Each control flap of a small flying wing turns on a thin steel rod held by three lugs. An aircraft has two flaps, so 240 lugs are needed a year.

Measured from the rod's axis:
- The rod is 1.9 mm thick. It is pushed in lengthwise and must turn freely with little play.
- A plywood spar, 3 mm thick, stands with its rear face 10 mm ahead. It has a slot 8.4 mm wide and 4.4 mm high, centred on the axis.
- The flap's round nose has a radius of 6.2 mm. At each lug it has a slot 4.8 mm wide, with 3.7 mm of free radius round the rod.
- The flap swings 25° each way.

Loads per lug: 60 N fore and aft if the servo stalls, 15 N up or down from the air. No lubrication; outdoors.

The rod needs a plain bearing that runs dry, which suggests nylon. The lug is small and has a stepped foot, so I print it in PA12 powder.

A printed hole isn't accurate enough for a control hinge. It is printed at 1.7 mm, drilled to 1.9 and reamed to 1.98, which leaves 0.08 mm on the rod. A hole printed in powder can be 0.2 mm out. Printed at 1.96 mm, it could come out at 2.16 mm: the reamer would cut nothing, and the rod would have 0.26 mm of play. Printed at 1.7 mm, it is 1.9 mm at most, and the reamer still has 0.08 mm to take. The barrel is 6.4 mm across and 4 mm wide, so it has 0.4 mm each side in the flap's slot. At 60 N the rod presses with 60 / (1.9 x 4) = 8 MPa.

An 8 x 4 mm tenon, 3 mm long, sets the lug in the spar's slot. Its 0.2 mm of play all round lets the lug tilt by almost 3°, and the reamed bore allows the rod only about 1°, so the three lugs are bonded with the rod through them. A flange of 26 x 9 mm is bonded to the spar's face. Under 60 N the glue sees about 0.3 MPa. The flange is 1.8 mm thick and stays 1.9 mm clear of the flap's nose.

CAD program (FreeCAD, mm):

```python
"""Hinge lug."""

import FreeCAD as App
import Part
from FreeCAD import Vector

ply = 3
lug_width = 4
lug_r = 3.2
rear_spar_back = 10
lug_bore = 1.98
lug_tenon = (8, 4)

x0 = -lug_width / 2
y0 = 1 - rear_spar_back
top_front = Vector(x0, 0, lug_r)
top_back = Vector(x0, y0, lug_r)
bottom_back = Vector(x0, y0, -lug_r)
bottom_front = Vector(x0, 0, -lug_r)
profile = Part.Wire([
    Part.Arc(bottom_front, Vector(x0, lug_r, 0), top_front).toShape(),
    Part.LineSegment(top_front, top_back).toShape(),
    Part.LineSegment(top_back, bottom_back).toShape(),
    Part.LineSegment(bottom_back, bottom_front).toShape(),
])
lug = Part.Face(profile).extrude(Vector(lug_width, 0, 0))

bore_r = lug_bore / 2 - 0.14  # printed at 1.7: a 1.9 drill and the reamer take the rest
lug = lug.cut(Part.makeCylinder(bore_r, lug_width + 2, Vector(x0 - 1, 0, 0), Vector(1, 0, 0)))

back = 0.1 - rear_spar_back
plate = Part.makeBox(26, 1.8, 9, Vector(-13, back, -4.5))
tenon = Part.makeBox(lug_tenon[0], ply, lug_tenon[1],
                     Vector(-lug_tenon[0] / 2, back - ply, -lug_tenon[1] / 2))
lug = lug.multiFuse([plate, tenon]).removeSplitter()

result = lug
Part.show(result)
```
